On the two clockwise rotors of a quadcopter, this nose piece joins the propeller to the motor's shaft, centres it, and lets staff change it by hand; 4,000 are needed a year. Measured in mm up from the ground, the motor's bell ends in a flat boss at 54.5, the shaft above it is ground to 4.98 across up to 63 and has a left-hand M5 × 0.8 thread from 65 to 71.7, and the propeller's plastic hub has a bore that narrows to 6.91 at 60.4 and a top 10.2 across at 66. The rotor turns at up to 27,000 rpm with 7 N of lift and 0.09 N m of torque, outdoors, and the whole drone has to fit under a lid at 90.

Centring decides this piece, since a propeller that sits off its axis shakes at 27,000 rpm. It is turned from 6061 bar, with bore and outside on one axis.

A sleeve 7 mm across reaches down through the hub to the bell's boss. Its bore is reamed to 5 mm over 9.5 mm, which leaves 0.02 mm of play on the ground shaft. The sleeve is knurled, which the program does not draw, and set hot in the hub. Over the knurl it is 0.09 mm larger than the hub's bore at its narrowest, so the plastic flows into the knurl and holds the propeller for good. At its skin the torque is 0.09 / 0.0035 = 26 N. Because the sleeve's end seats on the bell, the thread clamps metal on metal, and creep in the plastic cannot slacken it.

The thread is left-handed, so the drag on a clockwise propeller tightens it. A dry nylon patch in the thread keeps it from working loose when the motor slows and the drag fades. It shares 6.7 mm with the shaft, about eight turns. The lift pushes the hub up against a shoulder 10.2 mm across. Above it the nose tapers in three arcs to z = 79, which covers the shaft's end and gives fingers a grip.

CAD program (CadQuery, mm):

```python
"""Spinner LH."""

import math
import cadquery as cq

BOSS_TOP = 54.5
PROP_SEAT_D = 5
THREAD_PITCH = 0.8
HUB_Z = (51, 66)
SPINNER_TOP, SPINNER_THREAD, SPINNER_HOLE = 79, 7, 8.5
SLEEVE_OUTSIDE = 7
SPINNER = [(5.1, HUB_Z[1]), (4.4, 71.3), (2.6, 76.6), (0, SPINNER_TOP)]  # ends of three arcs
SPINNER_ARCS = [(4.83, 68.7), (3.7, 74), (1.55, 78.35)]

base, thread, core, sleeve = HUB_Z[1], PROP_SEAT_D / 2, (PROP_SEAT_D - THREAD_PITCH) / 2, SLEEVE_OUTSIDE / 2
profile = cq.Workplane("XZ").moveTo(*SPINNER[0])
for middle, end in zip(SPINNER_ARCS, SPINNER[1:]):
    profile = profile.threePointArc(middle, end)

# M5 x 0.8 blind hole, and the sleeve that is reamed for the shaft and seats on the bell
spinner = (
    profile
    .lineTo(0, base + SPINNER_HOLE + core * math.tan(math.radians(31)))
    .lineTo(core, base + SPINNER_HOLE)
    .lineTo(core, base + SPINNER_THREAD)
    .lineTo(thread, base + SPINNER_THREAD)
    .lineTo(thread, BOSS_TOP + 0.2)
    .lineTo(thread + 0.2, BOSS_TOP)
    .lineTo(sleeve - 0.3, BOSS_TOP)
    .lineTo(sleeve, BOSS_TOP + 0.3)
    .lineTo(sleeve, base)
    .close()
    .revolve(360, (0, 0, 0), (0, 1, 0))
)

result = spinner
```
